Closes the motor space of a robot's elbow joint and carries what lies behind it. Radii are from the joint's axis, angles from the cable side.

- Housing: bore 115, with a shoulder to rest on; M4 threads at radius 50.5, at 90, 210 and 330°.
- Rear shaft bearing 37 x 7, which must float endwise on a 1 mm wave spring.
- The brake's hub, 28 across, turns with the shaft through the plate; its flange, 40 across, runs 0.5 mm above the far side.
- On the far side, M3 pillars: radius 44 at 60, 180 and 300°; radius 32.5 at 75, 195 and 285°.
- Brake solenoid: a 16 mm cube at radius 37, 135°, with screws 23 apart. Its pin's axis lies 4 mm above the plate. The pin stops a disc that slips at 1.85 N m, at radius 26.
- Two 12 x 24 heat blocks at radius 39, ±32°, screws 15 apart. They bring the drive's heat, which must reach the housing.
- Wires and an air hose pass at 0°: the motor's three wires, 2.2 thick and 3.5 apart, at radius 41 to 43; the rest from radius 48 outward, within 5 mm either side.
- 200 per year.

Heat and a true bearing seat point to aluminium: 6061-T6, turned from bar so that seat and rim are concentric, then milled.

At 10 mm the plate holds the 7 mm bearing, 1 mm for the spring and a 2 mm lip behind it. The seat is 37.02 mm, loose enough for the bearing to slide endwise. The rim is 0.05 mm smaller in radius than the housing's bore, and the plate's outer 15 mm, flat on the shoulder, pass the heat on.

With its pin 4 mm up, the 16 mm solenoid has to sit 4 mm deep. I use that: a close pocket, 4.1 deep with 0.1 mm of play, takes the pin's side force of 1.85 N m / 0.026 m = 71 N, and the blow, off the two small screws.

A 16 mm notch, open at the rim and reaching in to radius 38.5, lets wires and hose be laid in sideways. All M3 threads are 5.8 mm deep and blind, so no chips can reach the motor.

The model, in FreeCAD:

```python
"""Medium bearing plate."""

import FreeCAD as App
import Part
from FreeCAD import Vector

r = 62
stator_r, room_r = 42.5, 57.5
plate_screw, plate_screw_r = 4, 50.5
bearing_r, star_r, pillar_r = 18.5, 27, 44
PILOT_PLAY = 0.05
BEARING_W, SPRING_ROOM, PLATE_T, NOTCH_R = 7, 1, 10, 8
PILLAR_STUD = 5
PILLAR_ANGLES = (60, 180, 300)
READER_ANGLES = (75, 195, 285)
PLATE_SCREW_ANGLES = (90, 210, 330)
BRAKE_AT = 135
SOLENOID_W = 16
SOLENOID_CORNER_R = 2.5
SOLENOID_PLAY = 0.1
SOLENOID_EAR = 11.5
BRAKE_PIN_OUT = 1.5
BRAKE_PIN_Z = 4
BRAKE_GAP = 0.5
SOLENOID_SUNK = SOLENOID_W / 2 - BRAKE_PIN_Z
HEAT_BLOCK = (12, 24)
HEAT_BLOCK_R = 39
HEAT_BLOCK_AT = 32
reader_pillar_r = star_r + 5.5
THREAD_PITCH = {3: 0.5}
CLEARANCE = {4: 4.5}


def section(*corners):
    """Half the section of a round piece, from corners (radius, z)."""
    points = [Vector(u, 0, v) for u, v in corners]
    return Part.Face(Part.makePolygon(points + points[:1]))


def pos(x, y, z):
    return App.Placement(Vector(x, y, z), App.Rotation())


def polar(r, angles, z=0):
    """Places on a circle, with z out of the face that they lie in."""
    return [App.Placement(Vector(0, 0, 0), App.Rotation(Vector(0, 0, 1), a)) * pos(r, 0, z) for a in angles]


def either(half, middle=0):
    return (middle - half, middle + half)


def drill(places, d, depth):
    """Like holes. Each goes in along -z of its place."""
    hole = Part.makeCylinder(d / 2, depth, Vector(0, 0, -depth))
    return [hole.transformed(place.toMatrix()) for place in places]


def tapped(places, d, depth):
    """A tapped hole's depth is that of its full thread."""
    pitch = THREAD_PITCH[d]
    return drill(places, d, depth) + drill(places, d - pitch, depth + 2 * pitch)


def clear(places, d, depth):
    return drill(places, CLEARANCE[d], depth)


def thread_depth(d, engaged):
    return round(engaged + 1.6 * THREAD_PITCH[d], 1)


def plate_section():
    seat, rim, floor = bearing_r + 0.01, room_r - PILOT_PLAY, BEARING_W + SPRING_ROOM
    return section((seat, 0.5), (seat + 0.5, 0), (rim - 0.5, 0), (rim, 0.5),
                   (rim, PLATE_T - 0.3), (rim - 0.3, PLATE_T),
                   (bearing_r - 2.5, PLATE_T), (bearing_r - 2.5, floor), (seat, floor))


def solenoid_place():
    return polar(star_r + BRAKE_GAP + BRAKE_PIN_OUT + SOLENOID_W / 2, [BRAKE_AT])[0]


def solenoid_pocket():
    """Its walls take the blow of the star on the pin."""
    width, depth = SOLENOID_W + 2 * SOLENOID_PLAY, SOLENOID_SUNK + SOLENOID_PLAY
    block = Part.makeBox(width, width, depth, Vector(-width / 2, -width / 2, PLATE_T - depth))
    corners = [e for e in block.Edges if abs(e.Vertexes[0].Z - e.Vertexes[1].Z) > 1]
    block = block.makeFillet(SOLENOID_CORNER_R + SOLENOID_PLAY, corners)
    return block.transformed(solenoid_place().toMatrix())


def solenoid_screw_places(z):
    return [pos(0, way * SOLENOID_EAR, z) for way in (-1, 1)]


def heat_block_places():
    return polar(HEAT_BLOCK_R, either(HEAT_BLOCK_AT))


def heat_screw_places(z):
    return [pos(0, y, z) for y in either(HEAT_BLOCK[1] / 2 - 4.5)]


def plate_holes():
    """Its own screws; then the threads for the board's and the reader's pillars, the solenoid and the heat blocks."""
    places = [*polar(pillar_r, PILLAR_ANGLES, PLATE_T), *polar(reader_pillar_r, READER_ANGLES, PLATE_T),
              *(solenoid_place() * p for p in solenoid_screw_places(PLATE_T)),
              *(block * p for block in heat_block_places() for p in heat_screw_places(PLATE_T))]
    return (clear(polar(plate_screw_r, PLATE_SCREW_ANGLES, PLATE_T), plate_screw, PLATE_T)
            + tapped(places, 3, thread_depth(3, PILLAR_STUD)))


def plate_notch_x():
    """Centre of the round end of the notch for the wires."""
    return stator_r - 4 + NOTCH_R


def plate_notch():
    x = plate_notch_x()
    a, b = Vector(r, -NOTCH_R, 0), Vector(x, -NOTCH_R, 0)
    c, d = Vector(x, NOTCH_R, 0), Vector(r, NOTCH_R, 0)
    wire = Part.Wire([
        Part.LineSegment(a, b).toShape(),
        Part.Arc(b, Vector(x - NOTCH_R, 0, 0), c).toShape(),
        Part.LineSegment(c, d).toShape(),
        Part.LineSegment(d, a).toShape(),
    ])
    return Part.Face(wire).extrude(Vector(0, 0, PLATE_T))


piece = plate_section().revolve(Vector(0, 0, 0), Vector(0, 0, 1), 360)
piece = piece.cut(plate_notch())
piece = piece.cut(solenoid_pocket())
for hole in plate_holes():
    piece = piece.cut(hole)

result = piece.removeSplitter()
Part.show(result)
```
